With this knob a driver in gloves sets a damper's fast-bump valve over one turn in about 15 steps. With the valve head's flat top, 48.6 mm across, as datum, the brass shaft to be turned is 10.95 mm thick, ends 7 mm up at mid setting and moves 0.5 mm each way, and its downward travel must end on the head; a 3.95 mm stem rises through it from a 7 mm screw that must not leave the shaft, and a second knob on the stem starts 10 mm up. A sprung 3 mm ball in the head presses up at 19 mm radius, this knob must house another (spring 2.8 mm across, 4.7 mm long) pressing up at 9.5 mm radius, road salt reaches it all, and 1,500 are wanted each year.

The knob fills the space between the head and the upper knob: 9 mm tall, with 0.5 mm free on each side at mid setting. That lower gap is also the stop, since half a turn brings the knob down onto the head.

It is turned and milled from 6061-T6 and anodised gold. At 46 mm across, with six scallops 2.5 mm deep, it gives gloved fingers a grip. The scallops stop 3.5 mm above the underside, so the rim stays whole there.

An 11 mm bore takes the shaft to 6.5 mm. The 2.5 mm lid above has only a 4.2 mm hole, so the stem passes and the 7 mm screw is held in. Fifteen 120° dimples underneath catch the head's ball. A pocket 3.1 mm wide and 6.5 mm deep in the top houses the other ball and its spring. An M4 set screw locks the knob to the shaft.

CAD program (FreeCAD, mm):

```python
"""High-speed knob. Its underside is at z = 0, which is 0.5 mm above the valve head's top at mid setting.

HEAD_TOP, GOLD_AT and SHAFT_TOP are heights from the damper's foot; only their differences matter here.
"""

from math import cos, radians, sin, tan

import FreeCAD as App
import Part
from FreeCAD import Vector

EDGE = 0.3  # turned edges are broken by this
STEM_D = 4
HIGH_DIMPLES = 15
POCKET_D = 3.1
POCKET_L = 6.5
DIMPLE_D = 2
DIMPLE_CONE = 120
KNOB_GAP = 0.5
CLICK_R = 9.5
HIGH_CLICK_R = 19
HEAD_TOP = 161
GOLD_D, GOLD_L, GOLD_ANGLE, SCALLOPS, SCALLOP_R, SCALLOP_DEPTH, SCALLOP_L = 46, 9, 8, 6, 10, 2.5, 5.5
KNOB_ANGLE = 19
GOLD_AT = HEAD_TOP + KNOB_GAP
SHAFT_TOP = 168
JOURNAL_D = 11
GOLD_SCREW = 4
GOLD_SCREW_Z = 3.5
GOLD_SCREW_ANGLE = 240


def radial(z, angle=0, out=0):
    """A point at height z, this far out from the axis."""
    return Vector(out * cos(radians(angle)), out * sin(radians(angle)), z)


journal_r, gold_r, stem_r = JOURNAL_D / 2, GOLD_D / 2, (STEM_D + 0.2) / 2
profile = [
    (journal_r, EDGE),
    (journal_r + EDGE, 0),
    (gold_r - EDGE, 0),
    (gold_r, EDGE),
    (gold_r, GOLD_L - EDGE),
    (gold_r - EDGE, GOLD_L),
    (stem_r + EDGE, GOLD_L),
    (stem_r, GOLD_L - EDGE),
    (stem_r, SHAFT_TOP - GOLD_AT),
    (journal_r, SHAFT_TOP - GOLD_AT),
]
outline = Part.makePolygon([Vector(x, 0, z) for x, z in profile + profile[:1]])
knob = Part.Face(outline).revolve(Vector(0, 0, 0), Vector(0, 0, 1), 360)

scallops = [
    Part.makeCylinder(
        SCALLOP_R,
        SCALLOP_L,
        radial(GOLD_L - SCALLOP_L, (i + 0.5) * 360 / SCALLOPS, GOLD_D / 2 - SCALLOP_DEPTH + SCALLOP_R),
    )
    for i in range(SCALLOPS)
]

dimple_depth = DIMPLE_D / 2 / tan(radians(DIMPLE_CONE / 2))
dimples = [
    Part.makeCone(DIMPLE_D / 2, 0, dimple_depth, radial(0, i * 360 / HIGH_DIMPLES, HIGH_CLICK_R))
    for i in range(HIGH_DIMPLES)
]

click_pocket = Part.makeCylinder(
    POCKET_D / 2, POCKET_L, radial(GOLD_L - POCKET_L, KNOB_ANGLE - GOLD_ANGLE, CLICK_R)
)

cross_hole = Part.makeCylinder(
    GOLD_SCREW / 2, 50, radial(GOLD_SCREW_Z), radial(0, GOLD_SCREW_ANGLE, 1)
)

result = knob.cut(scallops).cut(dimples).cut(click_pocket).cut(cross_hole)
Part.show(result)
```
